Background: a marking divider has steel points, but joiners also want to draw with it. A holder on the outside of one leg grips a pencil beside the point.

- Pencils: round or hexagonal, 7 to 8 mm across at their widest, slid in along the leg.
- Seat: a round trough of 6 mm radius in the leg's outer edge, 0.8 mm deep, with 17 mm of straight length. The holder stays there for good.
- Clamping: a thumb screw, M4 × 0.7, with a flat tip chamfered by 0.5 mm, entering from the side away from the leg and tightened to 0.2 N·m.
- Length along the leg: 20 mm at most, to keep clear of the hardened point.
- Workshop use, indoors. 6,000 a year.

A plain sleeve does all of this. The trough fixes its outside at 12 mm. The bore is 8.2 mm, so an 8 mm pencil slides in, and the wall is 1.9 mm.

That wall is also the nut for the screw, tapped through one side at mid-length. It gives 2.7 turns of thread. With an 8 mm pencil part of the screw's chamfered tip stays in the wall and about 2.3 turns remain. At 0.2 N·m, with friction of 0.15 in the thread and at the tip, the screw pushes with roughly 0.2 / 0.00057 ≈ 350 N, about 24 MPa of shear in the thread, so I accept the short engagement and add no boss.

The sleeve is 18 mm long. Chamfers of 0.5 mm at the ends leave 17 mm at full diameter, which matches the trough.

The material is S235, parted from tube, then drilled and tapped in a jig. It contains no lead, so it silver brazes cleanly to the leg.

The model, in CadQuery:

```python
"""Pencil tube. The bore runs along x, and the wall is tapped on +y."""

import cadquery as cq

THREAD = 4
TUBE_D, TUBE_BORE, TUBE_L, TUBE_CHAMFER = 12, 8.2, 18, 0.5

tube = (
    cq.Workplane("YZ")
    .circle(TUBE_D / 2)
    .extrude(TUBE_L / 2, both=True)
    .edges("%CIRCLE")
    .chamfer(TUBE_CHAMFER)
    .faces(">X")
    .workplane()
    .hole(TUBE_BORE)
)
tube = tube.cut(cq.Workplane("ZX").circle(THREAD / 2).extrude(TUBE_D))

result = tube
```
